The player of an electric violin sets the volume with this part, often by feel between two phrases. It sits on a 6 mm potentiometer shaft that ends 12 mm above the instrument's top; from 5 mm upward the shaft has a flat, 1.5 mm from its axis. Round the shaft's foot are a nut, 11.5 mm across its corners, and a threaded bush that rises 3.5 mm above the top. The potentiometer turns 300° between its own stops, the setting should be visible from above, and the knob must not rub on the lacquer. One per instrument, 300 a year.

At this number a turned knob needs no mould. I make it of aluminium 6061, bored and turned from below, faced from above and anodised black.

It is 14 mm in diameter and 15.5 mm high, enough for two fingers. It stands 1 mm above the top, so it does not rub. A recess 12 mm wide and 3 mm deep swallows the nut and clears the bush by 0.5 mm, leaving a 1 mm skirt that hides them.

The bore is 6.1 mm and 12 mm deep, 1 mm more than the shaft needs. An M3 set screw presses on the shaft's flat, so the knob cannot slip round. It sits 7.5 mm above the knob's lower face, well within the flat's height. The wall there is about 4 mm thick, and a 5 mm screw ends 0.5 mm below the surface.

A drilled dimple, 1.5 mm wide and 3.5 mm off centre, shows the setting. The upper edge is rounded to 1 mm.

The model, in FreeCAD:

```python
"""Knob. z = 0 is its lower face, 1 mm above the instrument's top."""

import FreeCAD as App
import Part
from FreeCAD import Vector

PLY = 3
KNOB_D = 14
KNOB_H = 15.5
DOT_R = 3.5
DOT_D = 1.5
SHAFT_D = 6
SHAFT_L = 15
KNOB_RECESS = (12, 3)
GRUB_Z = 7.5

knob = Part.makeCylinder(KNOB_D / 2, KNOB_H)
knob = knob.makeFillet(1, [e for e in knob.Edges if e.BoundBox.ZMin > KNOB_H / 2])

recess = Part.makeCylinder(KNOB_RECESS[0] / 2, KNOB_RECESS[1])
bore = Part.makeCylinder((SHAFT_D + 0.1) / 2, SHAFT_L - PLY)
# M3 set screw
grub = Part.makeCylinder(3 / 2, KNOB_D, Vector(0, 0, GRUB_Z), Vector(0, 1, 0))
# the pointer is a drilled dimple
dot = Part.makeCylinder(DOT_D / 2, 0.5, Vector(0, -DOT_R, KNOB_H - 0.5))

result = knob.cut(recess).cut(bore).cut(grub).cut(dot)
Part.show(result)
```
